A plate is wanted between a robot's tool flange and the bracket that carries its welding torch. The datum is the tool axis at the flange's face, with u sideways and v up.

1. Flange: 80 mm across, with a 50 mm H7 pilot 3 mm deep and six M4 threads, 8 mm deep, on a 68 mm circle from u. A pin stands 6 mm proud at radius 34, 105° from u, with a 5 mm head that stops rotation only.
2. Bracket end: 20 mm wide, v = −44 to −66. It has M5 threads at (−5, −50) and (5, −61), a 4 mm round pin at (5, −50), and a pin with a 5 mm head at (−5, −61), both 6 mm proud.
3. A fixed cap, 124 mm across, stands 7 mm behind the flange's face.
4. A 26 mm cable passes along the axis.
5. The torch may load the bracket with 10 N m.
6. 1,000 a year.

I mill this from 6061-T6 plate, light at the end of an arm. Spigot, bore and through holes are cut in one set-up, which keeps the torch true to the flange.

The outline is an 84 mm disc drawn out into a rounded lobe of 13 mm radius, 56 mm below the axis, so it covers both hole patterns and little else. A 2 mm spigot centres it in the 3 mm pilot without touching bottom. The bore is 40 mm.

It is 10 mm thick. That takes both 5 mm pin heads in blind holes 6.2 mm deep, where they stay captive. It also lets the M5 heads sink 0.5 mm below the rear face, so nothing sweeps towards the fixed cap. The round pin's hole goes right through.

Across the screw holes about 24 mm of solid width remains, so 10 N m gives 10,000 / (24 × 10² / 6) = 25 MPa.

CAD program (OpenSCAD, mm):

```openscad
// Torch mount. x is u, y is v and z is the tool axis, toward the torch; the flange's face lies at z = 95.

$fn = 180;

FLANGE_DISTANCE = 95;
PLAY = 0.04;
LEAD_IN = 0.5;
CLEARANCE = [[3, 3.4], [4, 4.5], [5, 5.5], [6, 6.6], [8, 9], [10, 11], [12, 13.5], [16, 18]];
COUNTERBORE = [[3, 6.5], [4, 8], [5, 10], [6, 11], [8, 14], [10, 18], [12, 20], [16, 34]];
TOOL_PIN_AT = 105;
DIAMOND_HEAD = [[4, 5], [6, 8], [8, 10], [10, 12]];  // its head, by its shank
DIAMOND_END = 0.2;  // the room beyond its tip
CABLE_BORE = 40;
FLANGE_PILOT = 50;
MOUNT = [[0, 0, 42], [0, -56, 13]];  // x, y, radius
MOUNT_T = 10;
MOUNT_SPIGOT = FLANGE_DISTANCE - 2;
MOUNT_TOP = FLANGE_DISTANCE + MOUNT_T;

TOOL_SCREW_D = 4;
TOOL_SCREWS = ring(68, 6);
MOUNT_SCREW_D = 5;
MOUNT_SCREWS = [[-5, -50], [5, -61]];
MOUNT_SCREW_SEAT = MOUNT_TOP - 4.5;

// Dowels stand half their length out of the piece that they are pressed into.
DOWEL_D = 4;
DOWEL_LENGTH = 12;
TOOL_DOWEL = polar(34, TOOL_PIN_AT);
// a round and a diamond pin in each end
MOUNT_ROUND = [5, -50];
MOUNT_DIAMOND = [-5, -61];

eps = 0.01;

function polar(radius, angle) = radius * [cos(angle), sin(angle)];

function ring(circle, count, start = 0) =
    [for (k = [0 : count - 1]) polar(circle / 2, start + k * 360 / count)];

// The plate around a list of circles, from level a to level b.
module prism(circles, a, b) {
    translate([0, 0, a])
        linear_extrude(b - a)
            hull()
                for (c = circles)
                    translate([c[0], c[1]]) circle(c[2]);
}

// A cylinder at each point, from level a up to level b.
module rod(d, a, b, points = [[0, 0]]) {
    for (p = points)
        translate([p[0], p[1], a]) cylinder(d = d, h = b - a);
}

module spigot() {
    r = (FLANGE_PILOT - PLAY) / 2;
    rotate_extrude()
        polygon([
            [0, MOUNT_SPIGOT],
            [r - LEAD_IN, MOUNT_SPIGOT],
            [r, MOUNT_SPIGOT + LEAD_IN],
            [r, FLANGE_DISTANCE + 1],
            [0, FLANGE_DISTANCE + 1]
        ]);
}

// Reamed blind holes that take the heads of diamond pins and keep them captive.
module head_holes() {
    d = lookup(DOWEL_D, DIAMOND_HEAD);
    depth = DOWEL_LENGTH / 2 + DIAMOND_END;
    rod(d, FLANGE_DISTANCE - eps, FLANGE_DISTANCE + depth, [TOOL_DOWEL]);
    rod(d, MOUNT_TOP - depth, MOUNT_TOP + eps, [MOUNT_DIAMOND]);
}

// Clearance holes, counterbored from the flange's side.
module mount_screw_holes() {
    rod(lookup(MOUNT_SCREW_D, CLEARANCE), MOUNT_SCREW_SEAT - eps, MOUNT_TOP + eps, MOUNT_SCREWS);
    rod(lookup(MOUNT_SCREW_D, COUNTERBORE), FLANGE_DISTANCE - eps, MOUNT_SCREW_SEAT, MOUNT_SCREWS);
}

difference() {
    union() {
        prism(MOUNT, FLANGE_DISTANCE, MOUNT_TOP);
        spigot();
    }
    rod(CABLE_BORE, MOUNT_SPIGOT - eps, MOUNT_TOP + eps);
    rod(DOWEL_D, FLANGE_DISTANCE - eps, MOUNT_TOP + eps, [MOUNT_ROUND]);
    head_holes();
    rod(lookup(TOOL_SCREW_D, CLEARANCE), FLANGE_DISTANCE - eps, MOUNT_TOP + eps, TOOL_SCREWS);
    mount_screw_holes();
}
```
